Needed: the link between a gearmotor shaft and a two-row plastic wheel on an indoor robot, 4,000 a year. All distances run outward from the gearbox face.

- Shaft: 4 mm nominal, 3.96 in fact, ending at 12.5; its flat starts at 4.5 and lies 1.5 from the centre. A clip on it ends at 3.1.
- Two screw heads, 5.7 mm across and 8.5 to either side of the shaft, end at 3.65.
- Wheel: inner face at 11.5, with a round seat 14.2 mm wide down to 16.5. From there to 32.5 runs a 12 mm bore with two flats 8 apart, and small ribs that close to 7.85.
- A cap seated at 32.5 clamps the wheel with an M4 screw that reaches 8 mm inward from 32. The wheel may come out up to 0.4 short.
- Torque 0.36 N m, reversing; 24.5 N across the shaft at 31.
- The wheel must come off the shaft with a hand key.

The shaft is short, so grip length comes first. A 10 mm nose reaches in between the two screw heads with 0.65 mm to spare and starts at 3.5, which gives 9 mm on the shaft. The shaft's end rests on the bore's floor and sets the position. An M3 cross hole at 8 mm puts a screw on the flat, in the open space before the wheel.

A 14 mm collar fills the wheel's seat and stops it at 16.5. The spigot beyond is 11.95 mm with flats 7.95 apart: it slides into the bore, yet the ribs grip it by 0.1. A short relief at the shoulder lets the wheel seat flat. The spigot is 15.5 mm long, 0.5 less than the wheel's grip, so the cap always clamps the wheel even when that is 0.4 short. M4 is tapped 10 deep.

Nearly all of it is round, so it is turned from 6061-T6 bar; the flats are milled, and the cross hole is drilled and tapped.

The model, in CadQuery:

```python
"""Coupling. Takes the 4 mm D shaft at z = 0 and drives the wheel by two flats on its spigot. The set screw lies on +Y.

z = 0 is the nose's end, 3.5 outward from the gearbox face; +Z is outward.
"""

import math
import cadquery as cq

WHEEL_OUT = 24.5  # from the gearbox face to the wheel's middle; the wheel runs on the gearbox's own bush
CAP_M3 = (3, 0.5, 5.5, 3, 2.5, 1.6)  # ISO 4762
CAP_M4 = (4, 0.7, 7, 4, 3, 2.2)  # ISO 4762
M3 = CAP_M3[0]
M4, M4_PITCH = CAP_M4[:2]
EDGE_BREAK = 0.3
DRILL_POINT = 140
SHAFT_D = 4
SHAFT_L = 12.5
ROW_W = 13
HUB_BORE, HUB_AF = 12, 8  # the wheel's bore, and the distance across its two driving flats
HUB_SEAT_DEPTH = 5
COLLAR_D, COLLAR_L = 14, 11.5
NOSE_D, NOSE_FROM = 10, 3.5  # the nose reaches in between the face screws, for a long grip on the shaft
SPIGOT_PLAY, RELIEF_D, RELIEF_L = 0.05, 11.5, 1
CLAMP_GAP = 0.5  # the cap stays off the spigot even if the wheel is 0.4 short, so the M4 screw clamps the wheel
HUB_TAP_L, HUB_DRILL_L, M4_CORE = 10, 13, M4 - M4_PITCH
SET_SCREW_AT = 4.5
LEAD_IN = 0.5
SPIGOT_D, SPIGOT_AF = HUB_BORE - SPIGOT_PLAY, HUB_AF - SPIGOT_PLAY
WHEEL_GRIP = 2 * (ROW_W - HUB_SEAT_DEPTH)  # between the wheel's two hub seats
SPIGOT_L = WHEEL_GRIP - CLAMP_GAP
SHOULDER_AT = WHEEL_OUT - WHEEL_GRIP / 2 - NOSE_FROM
NOSE_L = SHOULDER_AT - COLLAR_L
COUPLING_L = SHOULDER_AT + SPIGOT_L
SHAFT_BORE_L = SHAFT_L - NOSE_FROM  # the shaft's end on the bore's floor keeps the coupling off the face screws


def turned(*profile):
    """A round piece from its half section (radius, z)."""
    return cq.Workplane("XZ").polyline(profile).close().revolve(360, (0, 0, 0), (0, 1, 0))


def tapped_end(z, inward, thread, core, tapped, drilled):
    """A blind tapped hole in the end of a bar, with its countersink and drill point."""
    point = core / 2 / math.tan(math.radians(DRILL_POINT / 2))
    steps = [(0, 0), (thread / 2 + EDGE_BREAK / 2, 0), (thread / 2, EDGE_BREAK / 2), (thread / 2, tapped),
             (core / 2, tapped), (core / 2, drilled), (0, drilled + point)]
    return turned(*[(r, z + inward * depth) for r, depth in steps])


nose, collar, spigot, flat = NOSE_D / 2, COLLAR_D / 2, SPIGOT_D / 2, SPIGOT_AF / 2
body = turned((0, SHAFT_BORE_L), (SHAFT_D / 2, SHAFT_BORE_L), (SHAFT_D / 2, EDGE_BREAK), (SHAFT_D / 2 + EDGE_BREAK, 0),
              (nose - EDGE_BREAK, 0), (nose, EDGE_BREAK), (nose, NOSE_L), (collar - EDGE_BREAK, NOSE_L), (collar, NOSE_L + EDGE_BREAK),
              (collar, SHOULDER_AT), (RELIEF_D / 2, SHOULDER_AT), (RELIEF_D / 2, SHOULDER_AT + RELIEF_L), (spigot, SHOULDER_AT + RELIEF_L),
              (spigot, COUPLING_L - LEAD_IN), (spigot - LEAD_IN, COUPLING_L), (0, COUPLING_L))
hub_tap = tapped_end(COUPLING_L, -1, M4, M4_CORE, HUB_TAP_L, HUB_DRILL_L)

# the flats, each with its lead-in
flat_cut = (
    cq.Workplane("YZ")
    .polyline([(flat, SHOULDER_AT), (collar, SHOULDER_AT), (collar, COUPLING_L), (flat - LEAD_IN, COUPLING_L),
               (flat, COUPLING_L - LEAD_IN)])
    .close()
    .extrude(collar, both=True)
)
set_screw = cq.Workplane("XZ").center(0, SET_SCREW_AT).circle(M3 / 2).extrude(-collar)

result = body.cut(hub_tap).cut(flat_cut).cut(flat_cut.mirror("XZ")).cut(set_screw)
```
